- What it does: keeps dust out of a bearing hub on a robot arm, and grease in, by holding a lip seal round a 38 mm shaft.
- Hub, from its end face: bore 55, free for 7 deep as far as the bearing's inner ring; the outer ring lies 11 deep. Four M4 threads on a circle of 68.
- Seal: 38 x 50 x 7, pressed in.
- Next part outside: a fixed face only 6 from the hub's face at the tightest place, and the hub turns against it.
- Load: none from the bearing.
- Number: 480 a year, three to a robot.

The seal must run true to the shaft, so the cover needs a spigot in the hub's bore and a seal seat in line with it. Both are turned in one chucking, from 6061 aluminium, which cuts fast and carries no load here.

The spigot is 54.88 mm, about 0.1 under the bore, and 7 long. It ends 4 mm short of the bearing's outer ring, so the cover never sets the bearing.

The seal's seat, 50 across, goes 8 deep from the inside and runs 1 mm into the flange. That leaves a lip 3 thick in front of the seal, with an opening of 40 round the shaft.

The flange is 80 across and 4 thick, which leaves 2 mm to the fixed face at the tightest place. Screw heads standing proud would strike it, so the four M4 are countersunk.

The part in OpenSCAD (millimetres):

```openscad
// Wrist cover.

$fn = 180;

clear = 4.5;          // clearance hole for the M4 screws
wide_slip = 0.12;
lead_in = 0.5;
bearing_od = 55;
seal = [38, 50];      // inner and outer diameter
flange = [80, 4];     // diameter, thickness
screw_circle = 68;
screw_count = 4;
cover_spigot = 7;
d = 4;

spigot = (bearing_od - wide_slip) / 2;
lip = seal[0] / 2 + 1;
seat = 1;             // height of the seal's shoulder
eps = 0.01;

// Half a section (radius, z) revolved about Z; its outside corners are chamfered by lead_in.
module body() {
    bore = seal[1] / 2;
    rim = flange[0] / 2;
    top = flange[1];
    c = lead_in;

    rotate_extrude()
        polygon([
            [bore, -cover_spigot + c], [bore + c, -cover_spigot],
            [spigot - c, -cover_spigot], [spigot, -cover_spigot + c],
            [spigot, 0],
            [rim - c, 0], [rim, c],
            [rim, top - c], [rim - c, top],
            [lip + c, top], [lip, top - c],
            [lip, seat + c], [lip + c, seat],
            [bore, seat]
        ]);
}

// The seat of an ISO 10642 head.
module sunk(d, through) {
    top = 1.12 * d;
    r = clear / 2;

    rotate_extrude()
        polygon([
            [0, -through - eps], [r, -through - eps],
            [r, r - top], [top + eps, eps], [0, eps]
        ]);
}

difference() {
    body();
    for (k = [0 : screw_count - 1])
        rotate([0, 0, 45 + 360 * k / screw_count])
            translate([screw_circle / 2, 0, flange[1]])
                sunk(d, flange[1]);
}
```
